- A 5.7 kg survey drone stands on two of these, one under each leg, running fore-and-aft.
- Leg joint: grips the skid at its middle over a length of 52 mm, in a bore of 16.25 mm that can be drawn tight.
- Feet: a rubber cap on each end, for a 16 mm tube. It bears on the ground 11 mm inside the skid's end and adds 4 mm to the length.
- The ground must be touched at least 190 mm ahead of and behind the middle, for standing on dike slopes.
- Transport: 500 mm of room for skid and caps together.
- Heavy landing: 42 N at each foot.
- It is the piece most likely to break, so it should be cheap to replace.
- Outdoor use. 240 a year plus spares.

A straight tube does the whole job. It is sawn from wound phenolic tube, 16 mm outside with a 1 mm wall, and has no holes, so a spare costs one cut.

**Length: 445 mm.** The feet then bear 211 mm from the middle, more than the 190 mm asked. With both caps it measures 453 mm, inside the 500 mm.

**Strength.** The worst section is at the edge of the leg joint, 185 mm from the foot's bearing point. With a section modulus of 166 mm³ the stress is 42 × 185/166 = 47 MPa. That is high for this laminate and wants a drop test. Landing on one end only would double it, and the skid may then break.

**No holes.** The joint grips by friction, so nothing weakens the tube where it bends most.

The model, in build123d:

```python
"""Skid. It runs along z from one end, z = 0; the middle that the brief measures from is at z = 222.5."""

import math
from build123d import *

UP = (Align.CENTER, Align.CENTER, Align.MIN)
TUBE_WALL = 1
SKID_D, SKID_L = 16, 445


def turned(angle, along, aside=0):
    """A point on the line at that angle from +x, moved to the left of it."""
    c, s = math.cos(math.radians(angle)), math.sin(math.radians(angle))
    return along * c - aside * s, along * s + aside * c


diameter = SKID_D
bore = SKID_D - 2 * TUBE_WALL
length = SKID_L
holes = ()

with BuildPart() as part:
    with BuildSketch():
        Circle(diameter / 2)
        Circle(bore / 2, mode=Mode.SUBTRACT)
    extrude(amount=length)
    for z, hole, angles in holes:
        with Locations(*[Plane((0, 0, z), z_dir=(*turned(angle, 1), 0)) for angle in angles]):
            Cylinder(hole / 2, diameter, align=UP, mode=Mode.SUBTRACT)

result = part.part
```
